- Tub of a drone's exchangeable battery. It hangs from a metal lid and holds the cells.
- Datum: centre of the lid's underside, z down.
- Lid: 220 × 103 mm, with M4 screws from above at (±103.5, ±45). A 2 mm foam seal lies under it and should be squeezed to 1.4 mm.
- Contents: a cell block 180 × 84 × 216.5 mm with 16 mm of electronics on top, about 6.5 kg, set between foam pads.
- A power socket needs a 34 × 18 mm opening in one end wall, centred at z = 180.
- Packs stand side by side at 104 mm pitch, in a bay 222 mm long.
- Load: the contents at about four times their weight (full thrust without cargo), plus rough handling.
- Rain outside. It must not feed a fire.
- 360 a year for several years.

A deep, sealed tub in this number pays for a mould. PC-ABS V0 is tough and stops burning by itself.

The wall is 2.2 mm. Upright ribs, 2.3 mm deep at 20 mm pitch, stiffen the tall sides, all but the socket's end, and leave the mould in the direction of pull. All sides taper 0.5°, and the inside corners of floor, ribs and flutes are rounded 1.1 mm.

The four corners are set back as flutes. The screw bosses stand in them, outside the sealed room, so no screw hole leads to the cells. Their 5.6 mm holes are open below: flanged inserts are set from there, and the pack's weight pulls the flange against the plastic. Each boss hangs on a 2.2 mm plate across the top of its flute. In sharp corners under the plate the weight could start a crack, so its underside meets boss and flute with a radius of 0.5 mm. The 1 mm gap between the two has room for no more.

The bosses rise 1.4 mm above the rim. The lid stops on them, which sets the seal's squeeze.

The socket's opening would need a sliding core, so it is milled after moulding. Its end wall has no ribs. The hollows of three ribs, there 3.5 mm wide and 2.3 mm deep, would run on behind the socket's 50 × 24 mm flange: the middle one would open into the cut, the outer two would leave only 1.3 mm of seat beside it, and rain could get in. On the flat wall the flange is glued down all round, on a seat 8 mm wide beside the opening and 3 mm above and below it. The socket stands 2.3 mm out of this wall, still within the lid's outline. Without ribs the wall bends more easily, but it is only 77 mm wide between its flutes.

The part in CadQuery (millimetres):

```python
"""Pack case. Origin: centre of the tub's underside, z up; the lid's underside lies at z = 250."""

import math

import cadquery as cq

BOTH = (1, -1)
PACK_L = 220
PACK_W = 103
PACK_Z = (510, 763)
PACK_WALL = 2.2
PACK_LID_T = 3
RIB_H, RIB_W, RIB_PITCH, END_RIBS, SIDE_RIBS, CASE_DRAFT = 2.3, 11, 20, 3, 9, 0.5
CASE_FILLET = PACK_WALL / 2  # in the inside corners of floor, ribs and flutes
PLATE_FILLET = 0.5  # under the corner plates, where they meet boss and flute
FLUTE, PORT, PORT_BOSS = (97, 38.5), (103.5, 45), (11, 9)  # corner flutes under the lid's screws
INSERT_D = 5.6
CASE_H = PACK_Z[1] - PACK_Z[0] - PACK_LID_T
GASKET_GAP = 1.4
RIM_Z = CASE_H - GASKET_GAP
SOCKET_Z = 70
PLUG = (34, 18)


def four(u, v):
    return [(a * u, b * v) for a in BOTH for b in BOTH]


def corner_block(a, b, inset, z0, z1):
    """A block over the flute in corner (a, b), ending that far inside the case's length and width."""
    u0, u1 = FLUTE[0] - 1, PACK_L / 2 - inset
    v0, v1 = FLUTE[1] - 1, PACK_W / 2 - inset
    return cq.Workplane("XY", origin=(a * (u0 + u1) / 2, b * (v0 + v1) / 2, z0)).box(
        u1 - u0, v1 - v0, z1 - z0, centered=(True, True, False)
    )


def case_corners(wall):
    """The ribbed outline at the rim, anticlockwise, that far inside the skin."""
    x, y, rib, fx, fy = (v - wall for v in (PACK_L / 2, PACK_W / 2, RIB_W / 2, *FLUTE))
    ribs = lambda count, crest: [(RIB_PITCH * (k - (count - 1) / 2) + u, crest - h) for k in range(count) for u, h in ((-rib, RIB_H), (-rib, 0), (rib, 0), (rib, RIB_H))]
    corner = [(x - RIB_H, fy), (fx, fy), (fx, y - RIB_H)]
    half = [(v, u) for u, v in ribs(END_RIBS, x)] + corner + ribs(SIDE_RIBS, y)[::-1] + [(-u, v) for u, v in corner[::-1]]
    return half + [(-u, -v) for u, v in half[4 * END_RIBS:]]  # the socket's end has no ribs: its flange needs a flat seat


def case_body(wall):
    """The skin, or the room inside the wall. The wall's inside corners are rounded: the skin's hollow edges, and the room's proud ones."""
    draft = (RIM_Z - wall) * math.tan(math.radians(CASE_DRAFT))
    top = [cq.Vector(*p, RIM_Z) for p in case_corners(wall)]
    bottom = [cq.Vector(*p, wall) for p in case_corners(wall + draft)]
    sides = zip(bottom, bottom[1:] + bottom[:1], top[1:] + top[:1], top)
    faces = [
        cq.Face.makeFromWires(cq.Wire.makePolygon(list(points), close=True))
        for points in [bottom[::-1], top, *sides]
    ]
    body = cq.Workplane(obj=cq.Solid.makeSolid(cq.Shell.makeShell(faces)))

    hollow = [b for a, b, c in zip(top[-1:] + top, top, top[1:] + top[:1]) if (b - a).cross(c - b).z < 0]

    def is_root(edge):
        return any((end - p).Length < 1e-3 for end in (edge.startPoint(), edge.endPoint()) for p in hollow)

    return (
        body.edges()
        .filter(lambda e: e.Center().z < RIM_Z - 1)
        .filter(lambda e: is_root(e) != (wall > 0))
        .fillet(CASE_FILLET)
    )


def plate_gap(skin, nook, under):
    """The room under a corner plate, with its upper edges rounded along the flute."""
    gap = nook.cut(skin)
    # the flute's two sides and the corner between them
    return gap.edges(">Z").sort(lambda e: e.Center().Length)[:3].fillet(PLATE_FILLET)


def pack_tub():
    """The case as it leaves the mould."""
    skin, room, foot, under = case_body(0), case_body(PACK_WALL), CASE_H - PORT_BOSS[1], RIM_Z - PACK_WALL
    tub = skin
    for a, b in four(1, 1):
        plate = corner_block(a, b, 0, under, RIM_Z).edges("|Z").fillet(3)
        # The flute is filled and hollowed again, which leaves the fillet under the plate.
        nook = corner_block(a, b, RIB_H + 0.2, foot, RIM_Z)
        gap = plate_gap(skin, corner_block(a, b, RIB_H + 0.2, foot, under), under)
        boss = (
            cq.Workplane("XZ", origin=(a * PORT[0], b * PORT[1], 0))
            .polyline([(0, foot), (PORT_BOSS[0] / 2 - 0.15, foot), (PORT_BOSS[0] / 2, RIM_Z), (PORT_BOSS[0] / 2, CASE_H), (0, CASE_H)])
            .close()
            .revolve(360, (0, 0, 0), (0, 1, 0))
        )
        tub = tub.union(plate).union(nook).cut(gap).union(boss)
    # round the bosses
    tub = (
        tub.edges("%CIRCLE")
        .filter(lambda e: abs(e.Center().z - under) < 0.01 and e.radius() > 5)
        .fillet(PLATE_FILLET)
    )
    inserts = (
        cq.Workplane("XY", origin=(0, 0, foot))
        .pushPoints(four(*PORT))
        .circle(INSERT_D / 2)
        .extrude(CASE_H - foot)
    )
    return tub.cut(room).cut(inserts)


tub = pack_tub()
socket = (
    cq.Workplane("YZ", origin=(-PACK_L / 2, 0, SOCKET_Z))
    .rect(*PLUG)
    .extrude(10)
    .edges("|X")
    .fillet(4)
)

result = tub.cut(socket)
```
